Behind a floor cleaning robot trails a squeegee that swings 3.5 degrees each way. Design the piece between the robot's lifting yoke and the squeegee. Datum: the swing pin, with y rearward and z from the floor.

1. Three shoulder screws come down from the yoke: the swing pin at x 0 and two rubber-mounted ones at x ±42, all at y 0. Their shoulders end at z 62. Below the shoulders they have M6 threads, with room for nuts.
2. The yoke's underside is at z 64.
3. The squeegee has two seats at z 59, at x ±70, y 55, with M6 hand knobs from above.
4. A suction spigot 32.5 mm in diameter rises at x 0, y 55. Leave room for its hose cuff.
5. Staff must take the squeegee off by hand without removing the knobs.
6. Drag reaches 150 N rearward.
7. Constantly wet. 2,000 a year.

There are 5 mm between seats and yoke. A flat plate of 3 mm stainless steel fills three and leaves two for the swing. It is laser-cut, tumbled and passivated, and needs no bend.

The plate forms two ears around the hose. Between them its edge stops at y 28, about 11 mm ahead of the spigot. Each ear has a 6.6 mm slot that is open at the rear, so slackened knobs let the squeegee slide straight off.

The drag points the same way as the slots, so the knobs' grip must hold it. At 75 N per knob, with friction of 0.15 on two faces, each needs a clamping force of 250 N, which an M6 thread gives by hand. A loose knob will let the squeegee go.

The three 6.2 mm holes for the shoulder screws are drilled, because they set the swing.

The model, in build123d:

```python
"""Squeegee carrier. y = 0 lies 260 ahead of the swing pin; x and z are the brief's."""

from build123d import *

SIDES = (1, -1)
T3 = 3
PORT_Y = 315
KNOB_X = 70
CARRIER_Z = 59
SWING_Y = 260
GROMMET_X = 42
UP = (0, 0, 1)


def seat(at, way):
    return Plane(at, z_dir=way).location


def seats(points, way, both=False):
    """Seats at points; with both, their mirror images on the right side follow."""
    return [seat((side * x, y, z), (side * way[0], *way[1:])) for side in SIDES[:1 + both] for x, y, z in points]


SWING_SCREWS = seats([(x, SWING_Y, CARRIER_Z + T3 + 6) for x in (0, GROMMET_X, -GROMMET_X)], UP)
PIVOT_HOLE = 6.2


def rod(diameter, start, end, end_diameter=None):
    """A cylinder, or a cone, between two points."""
    way = Vector(end) - Vector(start)
    plane = Plane(start, z_dir=way)
    return Solid.make_cylinder(diameter / 2, way.length, plane) if end_diameter is None else Solid.make_cone(diameter / 2, end_diameter / 2, way.length, plane)


def bores(places, diameter, depth=12, start=-0.5):
    """Holes under screw heads. A hole of a thread's own diameter is tapped."""
    return [place * rod(diameter, (0, 0, -start), (0, 0, -depth)) for place in places]


def outline(points, radius=0, both=False):
    """A flat outline with rounded corners; with both, the points are one half of it."""
    points = [*points, *((-x, y) for x, y in points[::-1] if x)] if both else points
    turning = sum(a[0] * b[1] - a[1] * b[0] for a, b in zip(points, [*points[1:], points[0]]))
    face = Face(Wire.make_polygon(points if turning > 0 else points[::-1]))
    return face.fillet_2d(radius, face.vertices()) if radius else face


def oblong(width, height, radius, at=(0, 0)):
    """A rectangle with round corners; at half its shorter side they make it a slot."""
    with BuildSketch(mode=Mode.PRIVATE) as sketch:
        with Locations(at):
            if 2 * radius < min(width, height):
                RectangleRounded(width, height, radius)
            elif width == height:
                Circle(width / 2)
            else:
                SlotOverall(max(width, height), min(width, height), rotation=90 * (height > width))
    return sketch.face()


with BuildPart() as carrier:
    with BuildSketch(Plane.XY.offset(CARRIER_Z)):
        add(outline([(GROMMET_X + 20, SWING_Y - 13), (KNOB_X + 26, 286), (KNOB_X + 16, PORT_Y + 12), (KNOB_X - 16, PORT_Y + 12), (KNOB_X - 34, 288)], 4, both=True))
        add([oblong(6.6, 26, 3.3, (side * KNOB_X, PORT_Y + 9.5)) for side in SIDES], mode=Mode.SUBTRACT)  # open slots: the squeegee slides off when the knobs are slackened
    extrude(amount=T3)
    add(bores(SWING_SCREWS, PIVOT_HOLE, 10), mode=Mode.SUBTRACT)

result = carrier.part
```
